People near a walking robot stop it by slapping a button under the front edge of its chest. The button needs a mount that keeps it from sticking out far. Heights are from the underside of the chest floor, upward.

- Floor: 5 mm aluminium with a 50 mm hole, and two M4 threads 35 mm either side of its centre.
- Button: for a 22.3 mm panel hole. Its head is 40 mm across and reaches 26 mm from the panel's face, downward. A slap latches it up to 3 mm nearer the panel, until it is twisted.
- The head may stand at most 10 mm below the floor, yet a palm must find it, and fingers must be able to twist it free.
- It takes a slap of the hand, indoors.
- No tooling budget.
- 20 a year.

On the floor itself the head would stand 26 mm out. I raise its panel to 18 mm, which leaves 8 mm below the floor: enough to hit, and inside the limit. It is twisted while latched, when 5 mm still stand out for the fingertips to grip.

The mount is an upturned cup with a foot. Inside it is 50 mm wide, like the floor's hole, so fingers have 5 mm all round the head. The wall is 2.5 mm and the roof, which takes the slap, is 4 mm with the 22.3 mm hole. A foot 5 mm thick and 14 mm wide reaches out to the two M4 screws.

Cup, roof and foot print as one piece in PA12 powder. Twenty a year would never pay for a mould, and milling the same shape would cut most of a block away.

The model, in FreeCAD:

```python
"""Stop well."""

import FreeCAD as App
import Part
from FreeCAD import Vector

WALL = 2.5  # of the printed cup
CLEARANCE = {2: 2.4, 2.5: 2.9, 3: 3.4, 4: 4.5, 5: 5.5, 6: 6.6, 8: 9}
PLATE_T = 5
DECK_T = 4
LUG_T = 5
STOP_RISE = 26
STOP_WELL, STOP_PROUD, STOP_LUGS = 50, 8, [(0, -35), (0, 35)]  # the well round its head, and how far that stands out


def slot(start, end, width, z):
    start, end = Vector(*start, z), Vector(*end, z)
    along = (end - start).normalize() * (width / 2)
    side = Vector(along.y, -along.x, 0)
    edges = [
        Part.LineSegment(start + side, end + side).toShape(),
        Part.Arc(end + side, end + along, end - side).toShape(),
        Part.LineSegment(end - side, start - side).toShape(),
        Part.Arc(start - side, start - along, start + side).toShape(),
    ]
    return Part.Face(Part.Wire(edges))


def cylinder(d, span, place=(0, 0)):
    return Part.makeCylinder(d / 2, span[1] - span[0], Vector(*place, span[0]))


STOP_FACE = STOP_RISE - STOP_PROUD


def make_stop_well():
    """Holds the stop button over its hole in the chest's floor."""
    top = STOP_FACE + DECK_T
    lugs = slot(*STOP_LUGS, 14, PLATE_T).extrude(Vector(0, 0, LUG_T))
    well = lugs.fuse(cylinder(STOP_WELL + 2 * WALL, (PLATE_T, top)))
    well = well.cut(cylinder(STOP_WELL, (PLATE_T, STOP_FACE)))
    well = well.cut(cylinder(22.3, (PLATE_T, top + 1)))
    for place in STOP_LUGS:
        well = well.cut(cylinder(CLEARANCE[4], (PLATE_T, PLATE_T + LUG_T), place))
    return well.removeSplitter()


result = make_stop_well()
Part.show(result)
```
